Garnet falls from a clear hopper tube through a rubber sleeve, which a small air cylinder pinches shut. Design the body that joins them (60 a year), with heights from the cylinder's horizontal axis.
- Hopper tube: 75 mm outside, 65 mm inside, thread M75 x 1.5, lower end at +73 mm.
- Sleeve: 9 mm outside, 6 mm bore, with a collar 14 mm across and 2.5 mm thick at each end. A nut, M20 x 1.5 and 14.5 mm high, presses the upper collar from +13.5 mm; its lowest 3.5 mm are a plain nose 17.7 mm across, and its mouth is coned down to a 6 mm bore. A disc 18 mm across, held by an M20 x 1.5 spout, presses the lower one from -13.5 mm.
- Cylinder: M16 x 1.5 nose, body 26 mm, seated 32 mm from the sleeve's axis; its 13 mm pad stops 34.3 mm from that seat.

No garnet may settle, and a split sleeve must show.

Nearly every face is round about the garnet's path, so I turn the body from 6061-T6, then mill the cross bore for the cylinder.

The funnel narrows from 65 to 20 mm over 45 mm of height. Its wall stands at 63° to the horizontal, steep enough for dry garnet to slide, and it ends flush on the nut.

The cylinder's bore is 14.5 mm wide, so the 13 mm pad passes, and it runs 4.8 mm beyond the sleeve's axis to a flat floor. The pad stops 2.5 mm from that floor. Two sleeve walls make 3 mm, so the rubber is squeezed by 0.5 mm when shut; whether the cylinder's force is enough for that is to be tested.

Each collar sits in a recess 16 mm across and only 2 mm deep. Nut and disc seat on metal and squeeze the 2.5 mm rubber by a fifth, however hard they are tightened. Rubber keeps its volume, so the recess is wider than the collar needs to slip in: round the 6 mm bore it holds 346 mm³, and the collar has 314 mm³. A recess 14.5 mm across would hold only 274 mm³, and the rest would bulge into the garnet's path. Outside the recess, the nut's nose still has a rim of 0.85 mm to seat on, and the disc one of 1 mm. A 4 mm hole drains the cylinder's bore downwards, and garnet falling from it gives away a split sleeve.

CAD program (FreeCAD, mm):

```python
"""Metering body. A funnel. The throat nut clamps the pinch tube's upper collar, and the metering disc its lower one; both seat on the metal.
The cylinder's axis, from which the brief counts heights, lies at z = 1368."""

import FreeCAD as App
import Part
from FreeCAD import Vector

Y = Vector(0, 1, 0)
Z = Vector(0, 0, 1)
RELIEF = 3
HOPPER_D = 80
SIGHT_D = 75
SIGHT_T = 5
METER_D = 70
METER_Z0 = 1341
COLLAR_Z = 1421
SIGHT_Z0 = 1441
SPIGOT = 12
GATE_Z = 1368
GATE_THREAD = 16
GATE_SEAT = 32
GATE_BODY = 26
PINCH_D = 9
PINCH_TOP = 1381.5
PINCH_ANVIL = 4.8
PINCH_SEAT = (16, 2)  # across, deep: it has room for all the rubber of a squeezed collar
THROAT_NUT_H = 14.5
FUNNEL_Z = PINCH_TOP + THROAT_NUT_H  # where the funnel ends on the throat nut
SPOUT_THREAD = 20
DISC_T = 1.5
DISC_Z = 1353


def boss(d, length, spot, along):
    return Part.makeCylinder(d / 2, length, Vector(*spot), along)


def turned(profile):
    """Revolves (radius, height) about the z axis."""
    points = [Vector(r, 0, z) for r, z in profile]
    return Part.Face(Part.makePolygon(points + points[:1])).revolve(Vector(0, 0, 0), Z, 360)


DISC_TOP = DISC_Z + DISC_T
GATE_WAY = (GATE_THREAD - 1.5, GATE_SEAT + PINCH_ANVIL, (0, GATE_SEAT, GATE_Z), -Y)  # its flat floor is the anvil
GATE_WEEP = (4, GATE_Z - METER_Z0, (0, 17, METER_Z0), Z)  # drains the gate's bore, and shows a split sleeve
THROAT_CORE = SPOUT_THREAD - 1.5

r, seat, face = HOPPER_D / 2 + 1, SIGHT_D / 2, (0, GATE_SEAT, GATE_Z)
part = turned([
    (SPOUT_THREAD / 2, METER_Z0), (METER_D / 2 - 2, METER_Z0), (METER_D / 2, METER_Z0 + 2), (METER_D / 2, COLLAR_Z),
    (r, COLLAR_Z), (r, SIGHT_Z0 + SPIGOT), (seat, SIGHT_Z0 + SPIGOT), (seat, SIGHT_Z0),
    (SIGHT_D / 2 - SIGHT_T, SIGHT_Z0), (SPOUT_THREAD / 2, FUNNEL_Z), (SPOUT_THREAD / 2, PINCH_TOP + RELIEF),
    (THROAT_CORE / 2, PINCH_TOP + RELIEF), (THROAT_CORE / 2, PINCH_TOP), (PINCH_D / 2, PINCH_TOP),
    (PINCH_D / 2, DISC_TOP), (SPOUT_THREAD / 2, DISC_TOP),
])
cuts = [
    boss(SPOUT_THREAD + 0.5, RELIEF, (0, 0, DISC_TOP - RELIEF), Z),
    boss(SIGHT_D + 0.5, RELIEF, (0, 0, SIGHT_Z0), Z),
    boss(GATE_BODY + 2, METER_D / 2 - GATE_SEAT + 1, face, Y),  # 1 mm past the wall
    boss(GATE_THREAD, 11, face, -Y),
    boss(*GATE_WAY),
    boss(*GATE_WEEP),
]
for z, along in ((PINCH_TOP, -Z), (DISC_TOP, Z)):
    cuts.append(boss(*PINCH_SEAT, (0, 0, z), along))
for tool in cuts:
    part = part.cut(tool).removeSplitter()

result = part
Part.show(result)
```
